Half of a toy dinosaur's skull, 50,000 a year, houses its jaw drive and speaker and passes a 20 N push on the snout, 2.1 N m, into the neck. From the jaw pivot on the mid-plane (x to the snout, y up, z outward, mm): the neck plate's tab, 3 x 16, leans 23° at (-31, 22.7) and reaches z 19.8; a 28 mm speaker faces down at (-18, -10); the cheek cap's 10 mm stem enters at (0, 0) from z 25.5, with the jaw inside z 20; a 14 mm eye sits at (28.5, 17, 22.5). A lever with a 3.2 mm bore, 8 mm long, swings on the mid-plane at (2, 27), a spring of up to 3 N hangs at (18, 24), and a circuit board lies at y 37.4. A crest covers the top, and a palate screwed to it clamps the snout's lower edge at y 0; the right half brings one screw at (-24, 2). The neck's crank rod, which works the lever through a cam, ends in a screw head on the mid-plane at (-22.6, 23) and must not slide forward out of its gear.

Most neighbours enter from the side, so the skull parts on its mid-plane and this half is an ABS shell with a 2 mm wall, pulled along z.

The push on the snout leaves through the neck plate. Its tab slides into a moulded socket with 2.4 mm walls, leaning by the same 23°, so the plate is boxed in and no screw carries the load.

A 3 mm post grows from this half and runs 7.5 mm past the seam. It is the pivot of the lever and also finds a hole in the right half, so that one screw is enough to close the skull. A second 3 mm post holds the spring. A third, 3.4 mm thick, stands 0.5 mm before the screw head of the crank rod and keeps the rod in its gear.

Bosses take the cheek stem and the eye. The speaker's rim lies in a groove cut across three ribs, above slots in the throat that let the sound out. A rib under the board supports it. The top is open along the brow, where the crest sits. Crest and palate clamp the snout between them, so it needs no screw of its own.

CAD program (CadQuery, mm):

```python
"""Skull left. It is built with z outward, as in the brief; the last step mirrors it, so in the result outward is -z."""

import math
import cadquery as cq

NECK_Z = 204
GIMBAL_X, NECK_CONE = 112, 7  # the neck circles on this cone
JAW_X = 228
JAW_Z = 188
HEAD_DIP = 16
WALL = 2.4
PLAY = 0.2
SKIRT = 1  # a lofted body runs so far past its parting
SMALL = dict(pilot=1.7, post=5.0)  # tapping screw 2.2
GLUE = 0.06  # play of a glued seat


def tan(angle):
    return math.tan(math.radians(angle))


def polar(radius, angle, centre=(0, 0)):
    return centre[0] + radius * math.cos(math.radians(angle)), centre[1] + radius * math.sin(math.radians(angle))


def turned(point, angle):
    return polar(math.hypot(*point), math.degrees(math.atan2(point[1], point[0])) + angle)


def bisect(values, x):
    """How many of the rising values are not above x."""
    return sum(v <= x for v in values)


def peg(d, at, z0, z1, draft=0.6):
    """Round, d across at its start, narrowing toward its end by the draft."""
    start, way, length = cq.Vector(*at, z0), cq.Vector(0, 0, z1 - z0), abs(z1 - z0)
    if not draft:
        return cq.Solid.makeCylinder(d / 2, length, start, way)
    return cq.Solid.makeCone(d / 2, d / 2 - length * tan(draft), length, start, way)


def rect(x0, x1, y0, y1, radius=0):
    return [(x0, y0, radius), (x1, y0, radius), (x1, y1, radius), (x0, y1, radius)]


def outline(points, z=0.0, inset=0.0):
    """A closed wire through corners (x, y) or (x, y, radius)."""
    spots = [cq.Vector(p[0], p[1], z) for p in points]
    hand = math.copysign(1, sum(a.x * b.y - b.x * a.y for a, b in zip(spots, spots[1:] + spots[:1])))
    corners = []
    for k, spot in enumerate(spots):
        a, b = (spot - spots[k - 1]).normalized(), (spots[(k + 1) % len(spots)] - spot).normalized()
        spot = spot + cq.Vector(-a.y - b.y, a.x + b.x, 0) * (hand * inset / (1 + a.dot(b)))
        radius = points[k][2] if len(points[k]) > 2 else 0
        radius = radius and max(radius - inset * hand * math.copysign(1, a.cross(b).z), 0.1)
        half = math.acos(a.dot(b)) / 2
        corners.append((spot - a * (radius * math.tan(half)), spot + (b - a).normalized() * (radius * (1 / math.cos(half) - 1)), spot + b * (radius * math.tan(half)), radius))
    edges = []
    for this, following in zip(corners, corners[1:] + corners[:1]):
        if this[3]:
            edges.append(cq.Edge.makeThreePointArc(*this[:3]))
        edges.append(cq.Edge.makeLine(this[2], following[0]))
    return cq.Wire.assembleEdges(edges)


def prism(points, z0, z1, draft, at=cq.Location()):
    """The outline at z0, carried to z1 and narrowing by the draft."""
    return cq.Solid.makeLoft([outline(points, z0), outline(points, z1, abs(z1 - z0) * tan(draft))], True).moved(at)


def spun(points, at=cq.Location(), angle=360):
    """A profile (radius, z) turned about z."""
    profile = outline(points).moved(cq.Location(cq.Plane.XZ()))
    return cq.Solid.revolve(profile, [], angle, cq.Vector(0, 0, 0), cq.Vector(0, 0, 1)).moved(at)


def group(*shapes):
    """Several solids on one workplane, to be joined or cut together."""
    return cq.Workplane("XY").newObject(list(shapes))


def arch(x, y0, y1, top, n0, n1, base, apex, slope):
    """The section across X at x: y0 to y1 wide at its base, highest at the share apex of its width; n0, n1."""
    y, high, fine = y0 + (y1 - y0) * apex, top - base, []
    for k in range(401):
        cos, power = math.cos(k * math.pi / 400), n1 if k < 200 else n0
        rise = math.sin(k * math.pi / 400) ** (2 / power) if 0 < k < 400 else 0
        half = y1 - y if k < 200 else y - y0
        fine.append((x, y + (half - min(slope * high, 0.6 * half) * rise) * math.copysign(abs(cos) ** (2 / power), cos), base + high * rise))
    run = [0]
    for a, b in zip(fine, fine[1:]):
        run.append(run[-1] + math.dist(a, b))
    spots = [(bisect(run, s := run[-1] * k / 14) - 1, s) for k in range(1, 14)]
    points = [fine[0], *(tuple(a + (b - a) * (s - run[i]) / (run[i + 1] - run[i]) for a, b in zip(fine[i], fine[i + 1])) for i, s in spots), fine[-1]]
    points = [cq.Vector(*p) for p in points]
    flat = min(high / (run[-1] / 14), 1)
    ways = [cq.Vector(0, -slope - (1 - flat), way * flat).normalized() * (run[-1] / 14) for way in (1, -1)]
    curve = cq.Edge.makeSpline(points, tangents=ways, parameters=list(range(15)), scale=False)
    return cq.Wire.assembleEdges([curve, cq.Edge.makeLine(points[-1], points[0])])


def even(rows):
    """Rows at even steps, on curves that pass through the given ones and never overshoot them."""
    steps = [math.hypot(b[0] - a[0], max(abs(v - u) for u, v in zip(a[1:4], b[1:4]))) for a, b in zip(rows, rows[1:])]
    rates = [[(v - u) / h for u, v in zip(a, b)] for a, b, h in zip(rows, rows[1:], steps)]
    slopes = [rates[0], *([2 * p * q / (p + q) if p * q > 0 else 0 for p, q in zip(a, b)] for a, b in zip(rates, rates[1:])), rates[-1]]
    out, count = [], min(2 * len(rows) - 2, 24)
    for i in range(count):
        s, k = i * sum(steps) / (count - 1), 0
        while k < len(steps) - 1 and s > steps[k]:
            s, k = s - steps[k], k + 1
        t, h = s / steps[k], steps[k]
        out.append(tuple((1 + 2 * t) * (1 - t) ** 2 * a + t * (1 - t) ** 2 * h * p + t * t * (3 - 2 * t) * b + t * t * (t - 1) * h * q for a, b, p, q in zip(rows[k], rows[k + 1], slopes[k], slopes[k + 1])))
    return out


def neighbours(rows):
    return [(rows[max(k - 1, 0)], rows[min(k + 1, len(rows) - 1)]) for k in range(len(rows))]


def body(rows, wall=0.0, apex=0.5):
    """A smooth half body along X through rows (x, y0, y1, top, n0, n1); with wall, the room inside it."""
    rows = [(*r, -SKIRT - 0.5 * bool(wall)) for r in rows]
    if wall:
        rows = [(r[0], *(r[i] + sign * wall * math.hypot(1, (b[i] - a[i]) / (b[0] - a[0])) for i, sign in ((1, 1), (2, -1), (3, -1))), *r[4:]) for r, (a, b) in zip(rows, neighbours(rows))]
        rows[0] = (rows[0][0] - 0.5, *rows[0][1:])
        rows[-1] = (rows[-1][0] + 0.5, *rows[-1][1:])
    rows = even(rows)
    steep = [min(math.hypot(1, max(abs(b[1] - a[1]), abs(b[2] - a[2])) / (b[0] - a[0])), 4) for a, b in neighbours(rows)]
    return cq.Solid.makeLoft([arch(*r, apex, tan(1.5) * s) for r, s in zip(rows, steep)])


def raised(rows, y1=0, top=0):
    """The same rows, grown at their edges."""
    return [(r[0], r[1], r[2] + y1, r[3] + top, *r[4:]) for r in rows]


def boss(d, at, seat=0, reach=50):
    return peg(d, at, seat, reach, -0.6)


def pilot(screw, at, mouth, floor):
    return peg(screw["pilot"] + 0.06, at, mouth, floor)


def socket(at, size, z0, angle=0, reach=50, wall=1.5):
    """A pocket for a tab of that size: its block, and its slot."""
    place, (w, h) = cq.Location((*at, 0), (0, 0, 1), angle), (v / 2 + PLAY / 2 for v in size)
    return prism(rect(-w - wall, w + wall, -h - wall, h + wall), z0, reach, -0.6, place), lambda z1: prism(rect(-w - 0.06, w + 0.06, -h - 0.06, h + 0.06), z0 - 0.1, z1, 0.6, place)


HEAD_PLATE = (92, 95)
CAM_AT = (95.3, 99.8)
PLATE_TAB, PLATE_SIDE = (-11, 5), 15  # the tabs that go into the skull: top, bottom; the plate's half width
SKULL = [(-48, -17, 44, 27.5, 2.4, 2.2), (-30, -17.5, 44, 27, 2.8, 2.4), (-5, -17.5, 46, 25, 3, 2.7), (15, -17, 46, 24, 3, 2.7), (35, -17, 44, 21.5, 3, 2.7), (55, -16, 36, 15.5, 3, 2.7), (72, -14, 24, 10.5, 3, 2.7), (80, -12, 16, 8, 3, 2.7)]
SKULL_REAR, THROAT_END, BROW_START = ((-33, -17), (-45, 45)), -3, -29
BROW = [(-96, 57), (-75, 49), (-55, 47), (-29, 39), (0, 33.5), (30, 29), (55, 17), (72, 6.5), (80, 1.5), (95, 0)]  # where crest and horns part from the skull
EYE, EYE_D, EYE_OUT = (28.5, 17), 14, 22.5
WRINKLES = [((12.5, 16, 20, 25, 31), 160, 55), ((14, 19, 24, 29), -42, 30)]  # grooves round the eye, behind and before it: radii, first angle, sweep
CHEEK_R, CHEEK_OUT, CHEEK_IN, CHEEK_STEM = 14, 25.5, 20.2, 10
SKULL_SCREW, LEVER_POST, JAW_SPRING = (-24, 2), (2, 27), ((18, -7.5), (18, 24))  # the spring hangs from a post across the skull into an eye of the jaw
LEVER_HUB, CAM_KEEPER = 4, CAM_AT[1] + 3.8  # half the length of the jaw lever's hub; a post that keeps the crank rod in its gear
SPEAKER_AT = (-18, -10)
SPEAKER_D = 28
BOARD_RIB = (12.2, 13.8, 20, 37.28, 11)  # carries the circuit board: from x, to x, from y, to y, half width


def in_head(along, up=0):
    """A place so far along the neck's axis from its pivot at GIMBAL_X, NECK_Z, and so far above that axis, in the head's side view."""
    x, z = turned((along, up), NECK_CONE)
    return turned((GIMBAL_X + x - JAW_X, NECK_Z + z - JAW_Z), HEAD_DIP)


def along_brow(x):
    k = min(max(bisect([p[0] for p in BROW], x), 1), len(BROW) - 1)
    (x0, y0), (x1, y1) = BROW[k - 1], BROW[k]
    return y0 + (y1 - y0) * (x - x0) / (x1 - x0)


def brow_side(far, lift=0.0, z=0.0):
    """The outline between the brow line and the height far."""
    return (
        cq.Workplane("XY", origin=(0, 0, z))
        .spline([(x, y + lift) for x, y in BROW])
        .lineTo(BROW[-1][0], far)
        .lineTo(BROW[0][0], far)
        .close()
        .val()
    )


def skull_skin():
    under = body(SKULL, 0.35, apex=0.4)
    grooves = [
        spun(rect(r - 0.4, r + 0.4, 9, 30), cq.Location((*EYE, 0), (0, 0, 1), first), sweep).cut(under)
        for radii, first, sweep in WRINKLES
        for r in radii
    ]
    temple = prism([(-17, 19, 3), (0, 18, 20), (22, 25, 0.4), (-2, 36), (-24, 40)], 10, 30, 2)
    return (
        cq.Workplane(obj=body(SKULL, apex=0.4))
        .cut(group(*grooves))
        .union(group(temple.intersect(body(raised(SKULL, 0.6, 2), apex=0.4))))  # ridge of the temple
        .union(group(spun([(0, 12), (CHEEK_R + 0.6, 12), (CHEEK_R, CHEEK_OUT, 2), (0, CHEEK_OUT)])))
        .union(group(spun([(0, 14), (EYE_D / 2 + 3, 14), (EYE_D / 2 + 1.5, EYE_OUT + 0.6, 1), (0, EYE_OUT + 0.6)], cq.Location((*EYE, 0)))))
        .union(group(body([(8, 1, 8, 25.3, 6, 3), (35, -1, 6, 22.4, 6, 3), (55, -1, 4, 16.8, 6, 3), (76, -1, 2.5, 10.4, 6, 3)])))  # upper lip
        .cut(group(prism(rect(BOARD_RIB[0] - 1, BOARD_RIB[1] + 1, along_brow(BOARD_RIB[0]) - 0.8, BOARD_RIB[3] + 1), BOARD_RIB[4], 45, -0.6)))
        .cut(group(peg(CHEEK_STEM + 0.04 + GLUE, (0, 0), CHEEK_OUT, 15), peg(EYE_D + 0.18 + GLUE, EYE, EYE_OUT + 2.5, 15)))
    )


def skull_room():
    (x0, y0), (x1, y1) = SKULL_REAR
    top, bottom = PLATE_TAB
    block, slot = socket(in_head(sum(HEAD_PLATE) / 2, -(top + bottom) / 2), (HEAD_PLATE[1] - HEAD_PLATE[0], bottom - top), PLATE_SIDE + 0.1, NECK_CONE + HEAD_DIP, wall=WALL)
    x, y = SPEAKER_AT
    hollow = body(SKULL, 2, apex=0.4)
    speaker = spun([(0, -0.35), (SPEAKER_D / 2 + 0.15, -0.1), (SPEAKER_D / 2 + 0.15, 2.7), (0, 2.95)], cq.Location((x, y, 0), (1, 0, 0), -90))
    brow = cq.Solid.extrudeLinear(brow_side(70, -0.28, -1), [], cq.Vector(0, 0.45, 40))
    return (
        cq.Workplane(obj=hollow)
        .cut(group(block, *(prism(rect(x + k - 0.7, x + k + 0.7, y - 1.8, y + 4.4), 7.5, 30, -0.6) for k in (-8, 0, 8))))  # take the head plate and the speaker
        .cut(
            group(
                boss(SMALL["post"], SKULL_SCREW, -0.5),
                boss(CHEEK_STEM + 4, (0, 0), CHEEK_IN),
                boss(EYE_D + 3, EYE, EYE_OUT - 4),
                boss(6, LEVER_POST, LEVER_HUB + PLAY),
                boss(3, JAW_SPRING[1], -0.5),
                boss(3.4, in_head(CAM_KEEPER), -0.5),
            )
        )
        .union(group(slot(28).intersect(hollow), speaker))
        .union(group(*(prism(rect(x + k * 4 - 0.8, x + k * 4 + 0.8, -30, y - 2.5), -1, 7, 0.6) for k in range(-2, 3))))  # grille in the throat
        .union(group(prism([(x0 + 4, y0 - 20), (x1 - 4, y1 + 20), (-70, 65), (-70, -37)], -1, 40, 0.6)))
        .union(group(prism([(THROAT_END, -40), (95, -40), (95, 0.23), (CHEEK_R + 1, 0.23), (CHEEK_R + 1, -CHEEK_R - 1, 14), (THROAT_END, -CHEEK_R - 1)], -1, 40, 0.6)))
        .union(group(prism(rect(THROAT_END, 30, -30, 0), -1, CHEEK_IN, 0.6)))
        .union(group(brow.intersect(prism(rect(BROW_START, 100, -10, 80), -1, 40, 0.6))))
        .cut(group(prism(rect(*BOARD_RIB[:4]), -0.5, 42, -0.6)))
        .union(cq.Workplane("XY").box(800, 800, 100, centered=(True, True, False)).translate((0, 0, -100)))
        .cut(group(peg(3.04, LEVER_POST, LEVER_HUB + 0.5, -LEVER_HUB - 3.5)))
        .union(group(pilot(SMALL, SKULL_SCREW, -1, 17.5)))
    )


skull = skull_skin().union(group(peg(4, LEVER_POST, 0, -LEVER_HUB - 4.5, 0)))

result = skull.cut(skull_room()).mirror("XY")
```
